Behind a tilting cooker's back plate sits a gearmotor under a removable cover; its left side must stay in place when the cover comes off, because it carries a fan and a cable socket. Position x is sideways and v upward from the drum's axis, depth is behind the plate. The plate has M4 threads at x −75, v −86 and 90. The cover spans v −95 to 136, begins at x −63.5, has its rear wall's inner face at depth 146, and is screwed to this part by M4 at x −55, v −60 and 100. The 60 mm fan, with 50 mm hole pitch and a 57 mm duct round a 31 mm hub, is centred at v 70, depth 48, and draws in air through the wall; the socket needs a 20 mm thread at v −55, depth 55. Grease and splashes are usual. We make 600 a year.

A Z-shaped sheet does it: a 17 mm flange on the back plate, a wall 145 mm deep, and an 18 mm return under the cover's rear wall. It is 1 mm 304, laser-cut, folded twice and brushed.

The wall's inner face is at x −64, which leaves 0.5 mm to the cover's edge. The return ends at depth 146, where the cover lies on it, and holds two clinch nuts for the cover's screws. Its ends are cut back 4 mm to clear the cover's corners. Two screws in the flange hold this part by itself, so fan and socket keep their leads when the cover is off.

The fan's grille is seven slots, 5 mm wide at 7 mm pitch and 30 to 56 mm long, which follow the round duct. They open 15.4 cm², but 5.4 cm² of that lies in front of the hub, so the fan draws through 10.0 cm² of the 18.0 cm² between duct and hub, and gives clearly less than its free flow. They keep fingers from the blades. The socket gets a 20.5 mm hole.

The model, in CadQuery:

```python
"""Cover side. y is the brief's v; z = 0 is the back plate's rear face, and depth runs toward -z."""

import cadquery as cq

EDGE_BREAK = 0.2  # brushed onto the cut edges that a hand meets
COVER_X, COVER_V, COVER_H, COVER_FLANGE, COVER_T = 65, (-95, 136), 147, 17, 1
COVER_SCREWS = [(x, v) for x in (-75, 75) for v in (-86, 90)]
COVER_RETURN, RETURN_SCREWS = 18, [(-55, -60), (-55, 100)]
FAN_AT, GRILLE_PITCH, GRILLE_SLOTS, GRILLE_W = (70, -48), 7, (30, 46, 54, 56, 54, 46, 30), 5  # on the cover's side: its air cools plate, housing, sensor and motor
COVER_SOCKET = (-55, -55)
SOCKET_D = 20
CLINCH_HOLE = 5.4
FAN_P = 50  # pitch of the four screw holes

t, (low, high) = COVER_T, COVER_V
wall, bottom = -COVER_X, t - COVER_H


def is_cut_edge(edge):
    """Whether the edge outlines the sheet or a slot; round holes, edges through the thickness and bend lines are left out."""
    through = edge.geomType() == "LINE" and abs(edge.Length() - t) < 0.01
    bend_line = edge.BoundingBox().ylen > max(GRILLE_SLOTS) and abs(edge.Center().x - wall) < 3 * t
    return not (through or bend_line or edge.IsClosed())


# the folded section: inside radius t, outside radius 2 t
side = (
    cq.Workplane("XZ", origin=(0, low, 0))
    .moveTo(wall - COVER_FLANGE, -t)
    .lineTo(wall - t, -t)
    .tangentArcPoint((wall, -2 * t), relative=False)
    .lineTo(wall, bottom + 2 * t)
    .tangentArcPoint((wall + 2 * t, bottom), relative=False)
    .lineTo(wall + COVER_RETURN, bottom)
    .lineTo(wall + COVER_RETURN, bottom + t)
    .lineTo(wall + 2 * t, bottom + t)
    .tangentArcPoint((wall + t, bottom + 2 * t), relative=False)
    .lineTo(wall + t, -2 * t)
    .tangentArcPoint((wall - t, 0), relative=False)
    .lineTo(wall - COVER_FLANGE, 0)
    .close()
    .extrude(low - high)
)

corners = (
    cq.Workplane("XY", origin=(wall, 0, -COVER_H))
    .pushPoints([(0, v) for v in COVER_V])
    .box(3 * COVER_RETURN, 8 * t, 8 * t)
)
side = side.cut(corners)  # clears the cover's corners

flange_holes = cq.Workplane("XY").pushPoints(COVER_SCREWS[:2]).circle(2.4).extrude(-2 * t)
return_holes = (
    cq.Workplane("XY", origin=(0, 0, bottom))
    .pushPoints(RETURN_SCREWS)
    .circle(CLINCH_HOLE / 2)
    .extrude(2 * t)
)
side = side.cut(flange_holes).cut(return_holes)

openings = (
    cq.Workplane("YZ", origin=(wall, 0, 0))
    .pushPoints([COVER_SOCKET])
    .circle(SOCKET_D / 2 + 0.25)
    .extrude(t)
)
side = side.cut(openings)

fan_holes = (
    cq.Workplane("YZ", origin=(wall, *FAN_AT))
    .rarray(FAN_P, FAN_P, 2, 2)
    .circle(2.65)
    .extrude(t)
)
side = side.cut(fan_holes)

grille = cq.Workplane("YZ", origin=(wall, *FAN_AT))
for k, length in enumerate(GRILLE_SLOTS):
    grille = grille.pushPoints([(0, (k - len(GRILLE_SLOTS) // 2) * GRILLE_PITCH)]).slot2D(length, GRILLE_W)
side = side.cut(grille.extrude(t))

result = side.edges().filter(is_cut_edge).chamfer(EDGE_BREAK)
```
